Two of these, joined in the middle, cover a station frame 2,520 mm wide and 1,500 mm deep. One is turned 180° against the other, and both must be the same piece.

Seen from the front left corner of the frame, the left one rests on pads 40 mm square and 24 mm high, tapped M8. They are at (30, 250), (30, 1,250), (960, 30) and (960, 1,470). A fifth pad, not used for a bolt, is at (1,150, 750). The joint is at 1,260.

Lifting lugs stand on the frame's outer faces and rise 80 mm above its top. Rain must not blow in under the edge, but warm air may leave. Nobody stands on it. Our press brake folds 2 m at most. 80 a year.

A cover in one piece would need a fold of about 2.5 m, beyond the 2 m press brake. Each half needs folds of less than 1.5 m, so the two are folded separately, then welded edge to edge, ground flush and powder coated.

Each half is 2 mm DC01, laser cut and folded down on three edges. The fourth edge stays flat for the weld. The skirts hang 25 mm and end 1 mm above the frame. They close the 24 mm height of the pads against driven rain, and the slit still lets some air out. They also stiffen the long edges between pads.

The outline lies 6 mm inside the frame all round, so it passes between the lifting lugs. The bends stop 5 mm short of the outer corners, so that the folds don't collide. Below the bends the skirts run on until 3 mm short, which leaves a gap of 1.4 mm between their ends. Skirts that stopped 7 mm short would leave a gap of 7 mm, and rain would get in there. The gap, and the notch of 5 x 5 mm that the bends leave in the top, are welded shut over a copper backing bar and ground flush before coating.

Four 9 mm holes lie over the tapped pads. Their pattern is symmetric front to back, so the same piece fits the other half when turned round.

The model, in CadQuery:

```python
"""Left half of the roof.

The origin lies on the joint, midway between front and rear, level with the frame's top:
at (1260, 750) from the frame's front left corner.
"""

import cadquery as cq

TUBE = 60
LEFT, RIGHT, DEPTH = -1840, 680, 1500
MIDDLE = -690
POST_X = (LEFT + TUBE / 2, MIDDLE, RIGHT - TUBE / 2)
POST_Y = (TUBE / 2, DEPTH - TUBE / 2)
SKIN = 2
PAD_H = 24
ROOF_IN = 6
ROOF_X = (LEFT + RIGHT) / 2
ROOF_BOLTS = [(x, y) for x in POST_X[::2] for y in (250, DEPTH - 250)] + [(ROOF_X + a * 300, y) for a in (-1, 1) for y in POST_Y]


def folded(plane, t, radius, reach, bottom, top):
    """The section of a sheet folded down at -reach, with the given radius inside the bend."""
    bend = radius + t
    return (
        cq.Workplane(plane)
        .moveTo(-reach, bottom)
        .lineTo(-reach, top - bend)
        .tangentArcPoint((-reach + bend, top), relative=False)
        .lineTo(0, top)
        .lineTo(0, top - t)
        .lineTo(-reach + bend, top - t)
        .tangentArcPoint((-reach + t, top - bend), relative=False)
        .lineTo(-reach + t, bottom)
        .close()
    )


a, b, top = (RIGHT - LEFT) / 2 - ROOF_IN, DEPTH / 2 - ROOF_IN, PAD_H + SKIN

# the left half; the right one is the same piece, turned round
end = folded("XZ", SKIN, 2, a, 1, top).extrude(b - 5, both=True)
front = folded("YZ", SKIN, 2, b, 1, top).extrude(-(a - 5))
roof = end.union(front).union(front.mirror("XZ"))

# below the bends the skirts run on toward the outer corners, which are welded shut
roof = roof.union(
    cq.Workplane("XY", origin=(1 - a, 0, 1))
    .box(SKIN, 2 * (b - 3), PAD_H - 4, centered=(True, True, False))
)
for side in (-1, 1):
    roof = roof.union(
        cq.Workplane("XY", origin=((3 - a) / 2, side * (b - 1), 1))
        .box(a - 3, SKIN, PAD_H - 4, centered=(True, True, False))
    )

roof = roof.cut(
    cq.Workplane("XY", origin=(0, 0, PAD_H))
    .pushPoints([(x - ROOF_X, y - DEPTH / 2) for x, y in ROOF_BOLTS if x < ROOF_X])
    .circle(9 / 2)
    .extrude(SKIN)
)

result = roof
```
